This piece turns on a robot's base drive and carries the swinging arm between two cheeks.

- Datum: where the vertical base axis Z crosses the shoulder axis X.
- Base drive's output: face at Z −235, 122 mm across, 56 mm recess, twelve M8 threads on 76 mm, a hole for a 6 mm pin, lines through a 28 mm bore. The drive's lip seal runs on this piece's sole at 150 to 157 mm diameter.
- Arm's joint body: X −88 to +96.5, about 96 mm in radius at its middle, rounded to about 60 mm at the −X face; from X 70 on it is a band 170 mm across, with a 4 mm chamfer at its end; it swings ±120° with a limb 138 mm thick.
- At +X a hub brings in the shoulder torque: 94 mm barrel, seat at X 108, twelve M6 screws on 106 mm, two 6 mm dowels. The drive's output ends at X 97; its lip seal runs on this piece at 123 to 130 mm diameter.
- At −X a 45 mm stub, seat at X −99, four M4 screws on 60 mm, carries radial load only.
- Peak torque: 700 N m about X, 700 N m about Z.
- Lines climb inside the +X cheek. Coolant spray.
- Three covers on foam strips: at +X on X 116 above Z −108, with two M3 screws at Y ±36, Z −84; at −X on X −104 above Z −92, with two at Y ±36, Z −74; in the saddle on Z −160, 115.5 mm across, with four on 104 mm.
- 300 a year.

Torque enters on one side only, so the cheeks differ. The +X cheek has a 10 mm thick ring for the hub's M6 threads and is deep enough for the lines. The −X cheek needs only 8 mm at the stub.

The shape is hollow and closed round the saddle, so it is sand cast in A356 round one core, with a 6 mm skin. Both cheeks are milled open on the outside, to be closed by covers once hub, stub and lines are in.

The sole keeps 13 mm under the M8 heads. At 18 kN a screw and a friction of 0.15, the ring holds 12×18×0.15×0.038 = 1.2 kN m, above the 700 N m peak. A 94 mm opening in the floor of the saddle's 117.5 mm well lets a key reach these screws.

Inside the +X cheek a 135 mm land is milled at X 98, 1 mm from the output, as the seal's running face. The as-cast surface lies at least 3 mm from the arm's body, but 2.7 mm from the edge of its band at the lowest point, for casting scatter.

The model, in CadQuery:

```python
"""Shoulder fork."""

import math
import cadquery as cq

SHOULDER_HEIGHT = 440
PITCH = {3: 0.5, 4: 0.7, 6: 1}
DRILL = {3: 2.5, 4: 3.3, 6: 5}
M8_CLEAR = 9
LEAD_IN = 0.5
SLIP = 0.04
SPIGOT = 3
LEAN = math.tan(math.radians(1.5))
STOCK = 2

# The drive under the fork
SEAT = 27
RECESS = 56
DOWEL = 6
OUT_COUNT, OUT_CIRCLE = 12, 76
WEB = 13
TUBE = 28
CABLE_HOLE = TUBE + 2

FOOT_TOP = 178
FORK_ROWS = ((-244, -91, 0, 91, 91, 2, 2), (-215, -92, 0, 93, 91.5, 2, 2), (-195, -100, 0, 104, 92, 2.1, 2.1), (-170, -113, 0, 125, 91, 2.6, 2.3), (-140, -118, 0, 143, 88, 3.6, 2.7),
             (-100, -119, 0, 146, 85, 5, 3.5), (-50, -119, 0, 146, 83, 5.6, 3.9), (0, -119, 0, 146, 81, 5.6, 4))
FORK_CROWN = 77
FORK_WALL = 6
THROAT = ((0, 0, -76, -132, 2.4), (28, 0.7, -77, -137, 2.4), (54, 1.6, -80, -152, 2.3), (78, 3.4, -84, -178, 2.2), (104, 8, -90, -214, 2))
THICK_INNER, THICK_PAD, THICK_RIM, THICK_END = 99.5, 108, 116, -108
THICK_SCREW = (36, -84)
THIN_INNER, THIN_PAD, THIN_RIM, THIN_END = -91, -99, -104, -92
THIN_SCREW = (36, -74)
FACE = 142
HUB = (94, 120)
HUB_COUNT, HUB_CIRCLE, HUB_M = 12, 106, 6
LAND = (98, 135)
OUTPUT_1 = FOOT_TOP + SEAT
FORK_SOLE = OUTPUT_1 - SHOULDER_HEIGHT
SADDLE_MOUTH = 94
SADDLE_D = 117.5
SADDLE_FLOOR = -160
SADDLE_COUNT, SADDLE_CIRCLE = 4, 104
STUB_D = 45
STUB_FLANGE = 70
STUB_COUNT, STUB_CIRCLE = 4, 60


def section(z, x0, xc, x1, half, n0, n1):
    """The outline at height z: x0 to x1 long, widest at xc, full to the powers n0 and n1, leaning in from the parting by the draft."""
    fine = []
    for k in range(401):
        c, s = math.cos(k * math.pi / 400), math.sin(k * math.pi / 400)
        reach, n = (x1 - xc, n1) if c > 0 else (x0 - xc, n0)
        rise = s ** (2 / n) if 0 < k < 400 else 0
        fine.append(cq.Vector(xc + (reach - math.copysign(LEAN * half * rise, reach)) * abs(c) ** (2 / n), half * rise, z))
    run = [0]
    for a, b in zip(fine, fine[1:]):
        run.append(run[-1] + (b - a).Length)
    points, i = [fine[0]], 0
    for k in range(1, 14):
        s = run[-1] * k / 14
        while run[i + 1] <= s:
            i += 1
        points.append(fine[i] + (fine[i + 1] - fine[i]) * ((s - run[i]) / (run[i + 1] - run[i])))
    points.append(fine[-1])
    edges = []
    for side in (1, -1):
        ways = [cq.Vector(-LEAN, side * way, 0).normalized() * (run[-1] / 14) for way in (1, -1)]
        edges.append(cq.Edge.makeSpline([cq.Vector(p.x, side * p.y, z) for p in points], tangents=ways, parameters=list(range(15)), scale=False))
    return cq.Wire.assembleEdges(edges)


def crown(row, depth):
    """Rows that close a body beyond this row, over depth, as a barrel about the bend axis."""
    z, x0, xc, x1, half, n0, n1 = row
    rows = []
    for angle in (15, 30, 45, 58, 69, 78, 84):
        s = math.sin(math.radians(angle))
        rows.append((z + depth * s, xc + (x0 - xc) * (1 - s ** n0) ** (1 / n0), xc, xc + (x1 - xc) * (1 - s ** n1) ** (1 / n1), half * math.cos(math.radians(angle)), n0, n1))
    return rows


def even(rows, count):
    """Rows at even steps, on curves that pass through the given ones without overshoot."""
    steps = [math.hypot(b[0] - a[0], b[4] - a[4], (b[3] - a[3]) / 2) for a, b in zip(rows, rows[1:])]
    rates = [[(v - u) / h for u, v in zip(a, b)] for a, b, h in zip(rows, rows[1:], steps)]
    slopes = [rates[0], *([2 * p * q / (p + q) if p * q > 0 else 0 for p, q in zip(a, b)] for a, b in zip(rates, rates[1:])), rates[-1]]
    out = []
    for i in range(count):
        s, k = i * sum(steps) / (count - 1), 0
        while k < len(steps) - 1 and s > steps[k]:
            s, k = s - steps[k], k + 1
        t, h = s / steps[k], steps[k]
        out.append([(1 + 2 * t) * (1 - t) ** 2 * a + t * (1 - t) ** 2 * h * p + t * t * (3 - 2 * t) * b + t * t * (t - 1) * h * q for a, b, p, q in zip(rows[k], rows[k + 1], slopes[k], slopes[k + 1])])
    return out


def body(rows, end, wall=0):
    """A smooth solid through rows, or with wall the room in it. end: the depth of the crown that closes it."""
    inset = []
    for k, r in enumerate(rows):
        a, b = rows[max(k - 1, 0)], rows[min(k + 1, len(rows) - 1)]
        step = [wall * math.hypot(1, (b[i] - a[i]) / (b[0] - a[0])) for i in (1, 3, 4)]
        inset.append((r[0], r[1] + step[0], r[2], r[3] - step[1], r[4] - step[2], r[5], r[6]))
    rows = inset + crown(inset[-1], end - wall)
    return cq.Workplane(obj=cq.Solid.makeLoft([section(*r) for r in even(rows, 22)]))


def throat(wall=0):
    """The gap between the fork's cheeks, or with wall the gap and the walls round it. It widens both ways from the parting."""
    wires, top = [], FORK_CROWN + 30
    for y, flare, knee, floor, n in [(-r[0], *r[1:]) for r in THROAT[:0:-1]] + list(THROAT):
        left, right, low = THIN_INNER - flare - wall, THICK_INNER + flare + wall, floor - wall * (1 + (knee - floor) * abs(y) / 5000)
        mid, half = (left + right) / 2, (right - left) / 2
        spots = [cq.Vector(mid + half * c, y, knee + (low - knee) * math.sqrt(1 - abs(c) ** n)) for c in (-1, -0.97, -0.87, -0.68, -0.38, 0, 0.38, 0.68, 0.87, 0.97, 1)]
        ways = [cq.Vector(0, 0, way * (knee - spots[1].z)) for way in (-1, 1)]
        bow = cq.Edge.makeSpline(spots, tangents=ways, parameters=list(range(11)), scale=False)
        sides = cq.Wire.makePolygon([cq.Vector(right, y, knee), cq.Vector(right, y, top), cq.Vector(left, y, top), cq.Vector(left, y, knee)])
        wires.append(cq.Wire.assembleEdges([bow, *sides.Edges()]))
    return cq.Workplane(obj=cq.Solid.makeLoft(wires))


def box(x0=-300, x1=300, y0=-300, y1=300, z0=-300, z1=900):
    return cq.Workplane().box(x1 - x0, y1 - y0, z1 - z0, centered=False).translate((x0, y0, z0))


def rod(d, z0, z1):
    """A cylinder along Z."""
    return cq.Workplane(cq.Plane((0, 0, z0), (1, 1, 0), (0, 0, 1))).circle(d / 2).extrude(z1 - z0)


def cross_rod(d, x0, x1, y=0, z=0):
    """A cylinder along X."""
    return cq.Workplane(cq.Plane((min(x0, x1), y, z), (0, 1, 1), (1, 0, 0))).circle(d / 2).extrude(abs(x1 - x0))


def circle_of(count, circle, first=0):
    angles = [math.radians(first + 360 * k / count) for k in range(count)]
    return [(circle / 2 * math.cos(a), circle / 2 * math.sin(a)) for a in angles]


def turned(plane, outline, points=((0, 0),)):
    """Round pieces with the half section outline (r, z), standing on a plane at the points."""
    piece = cq.Workplane("XZ").polyline(outline).close().revolve(360, (0, 0, 0), (0, 1, 0)).rotate((0, 0, 0), (0, 0, 1), 37).val()
    return cq.Compound.makeCompound([piece.moved(cq.Location(plane) * cq.Location((*p, 0))) for p in points])


def drilled(plane, points, side):
    """Holes with a drill's tip below the side (r, z)."""
    r, z = side[-1]
    return turned(plane, [(0, 0), *side, (0, z - r * math.tan(math.radians(20)))], points)


def tapped(plane, points, m, depth, through=False):
    """Through: depth is the wall, and the tap runs out of it."""
    thread = depth + 2 * PITCH[m] if through else depth
    return drilled(plane, points, [(m / 2, 0), (m / 2, -thread), (DRILL[m] / 2, -thread), (DRILL[m] / 2, -thread - 2 * PITCH[m])])


def reamed(plane, points, d, depth):
    return drilled(plane, points, [(d / 2, 0), (d / 2, -depth), (d / 2 - 0.1, -depth), (d / 2 - 0.1, -depth - 1)])


def bore(plane, d, depth, above=1):
    """A seat sunk from a plane, with its lead-in."""
    return turned(plane, [(0, above), (d / 2 + LEAD_IN, above), (d / 2 + LEAD_IN, 0), (d / 2, -LEAD_IN), (d / 2, -depth), (0, -depth)])


def facing(way, at):
    """A plane that looks along an axis; across the bend axis its own X points down the link, or up it when it looks toward -X."""
    return {"+Z": cq.Plane((0, 0, at), (1, 0, 0), (0, 0, 1)), "+X": cq.Plane((at, 0, 0), (0, 0, -1), (1, 0, 0)), "-X": cq.Plane((at, 0, 0), (0, 0, 1), (-1, 0, 0))}[way]


def beyond_output(plane, depth):
    """What is milled off a web that sits on a drive's output: all but its pilot, and the cable hole. plane: the output face."""
    pilot = RECESS / 2 - SLIP / 2
    return turned(plane, [(0, depth), (CABLE_HOLE / 2, depth), (CABLE_HOLE / 2, -SPIGOT), (pilot - 0.4, -SPIGOT), (pilot, 0.4 - SPIGOT), (pilot, 0), (250, 0), (250, -60), (0, -60)])


skin = (
    body(FORK_ROWS, FORK_CROWN)
    .cut(throat(), clean=False)
    .cut(box(x0=FACE), clean=False)
    .union(cross_rod(LAND[1], LAND[0], THICK_INNER + FORK_WALL - 1))
)

room = (
    body(FORK_ROWS, FORK_CROWN, FORK_WALL)
    .cut(throat(FORK_WALL + 0.5), clean=False)
    .cut(box(x0=FACE - FORK_WALL), clean=False)
    .cut(box(z1=FORK_SOLE + WEB + STOCK), clean=False)
    .cut(cross_rod(HUB[1] + 30, THICK_INNER, THICK_PAD + STOCK), clean=False)
    .cut(cross_rod(STUB_FLANGE + 4, THIN_INNER, THIN_PAD - STOCK), clean=False)
)
for side in (1, -1):
    room = room.cut(cross_rod(11, THICK_INNER, THICK_RIM + 2 * STOCK, side * THICK_SCREW[0], THICK_SCREW[1]), clean=False)
    room = room.cut(cross_rod(11, THIN_INNER, THIN_RIM - 2 * STOCK, side * THIN_SCREW[0], THIN_SCREW[1]), clean=False)
room = (
    room.cut(rod(SADDLE_D + 2 * FORK_WALL, SADDLE_FLOOR - 9, -100), clean=False)
    .union(rod(SADDLE_MOUTH, SADDLE_FLOOR - 12, SADDLE_FLOOR + 1), clean=False)
    .union(rod(SADDLE_D, SADDLE_FLOOR, -105), clean=False)
)

thick, thin = facing("+X", THICK_PAD), facing("-X", THIN_PAD)
fork = (
    skin.cut(room, clean=False)
    .cut(box(x0=THICK_RIM, x1=200, z0=THICK_END), clean=False)
    .cut(box(x0=-200, x1=THIN_RIM, z0=THIN_END), clean=False)
    .cut(cross_rod(HUB[1] + 2, THICK_PAD, FACE), clean=False)
    .cut(cross_rod(STUB_FLANGE + 6, THIN_PAD, -FACE), clean=False)
    .cut(bore(thick, HUB[0], 12), clean=False)
    .cut(bore(thin, STUB_D, 11), clean=False)
    .cut(beyond_output(facing("+Z", FORK_SOLE), WEB + 2 * STOCK), clean=False)
)

# Screws and dowels of the hub and the stub, and the lower screws of the cheek covers
fork = (
    fork.cut(tapped(thick, circle_of(HUB_COUNT, HUB_CIRCLE, 15), HUB_M, THICK_PAD - LAND[0], True), clean=False)
    .cut(tapped(thin, circle_of(STUB_COUNT, STUB_CIRCLE, 45), 4, THIN_INNER - THIN_PAD, True), clean=False)
    .cut(reamed(thick, [(HUB_CIRCLE / 2, 0), (-HUB_CIRCLE / 2, 0)], HUB_M, THICK_PAD - LAND[0] + 0.5), clean=False)
    .cut(tapped(facing("+X", THICK_RIM), [(-THICK_SCREW[1], side * THICK_SCREW[0]) for side in (1, -1)], 3, 7), clean=False)
    .cut(tapped(facing("-X", THIN_RIM), [(THIN_SCREW[1], side * THIN_SCREW[0]) for side in (1, -1)], 3, 6), clean=False)
)

# The web that is screwed to the drive's output, and the saddle's screws
back = cq.Plane((0, 0, FORK_SOLE), (0, -1, 0), (0, 0, -1))
web_top = cq.Plane((0, 0, FORK_SOLE + WEB + STOCK), (0, 1, 0), (0, 0, 1))
bolts = circle_of(OUT_COUNT, OUT_CIRCLE, 180 / OUT_COUNT)
fork = (
    fork.cut(drilled(back, bolts, [(M8_CLEAR / 2, 0), (M8_CLEAR / 2, -WEB - 0.5)]), clean=False)
    .cut(turned(web_top, [(0, 1), (18 / 2, 1), (18 / 2, -STOCK), (0, -STOCK)], bolts), clean=False)
    .cut(reamed(back, [(-OUT_CIRCLE / 2, 0)], DOWEL, DOWEL + 2), clean=False)
    .cut(tapped(facing("+Z", SADDLE_FLOOR), circle_of(SADDLE_COUNT, SADDLE_CIRCLE, 45), 3, 9, True), clean=False)
)

result = fork
```
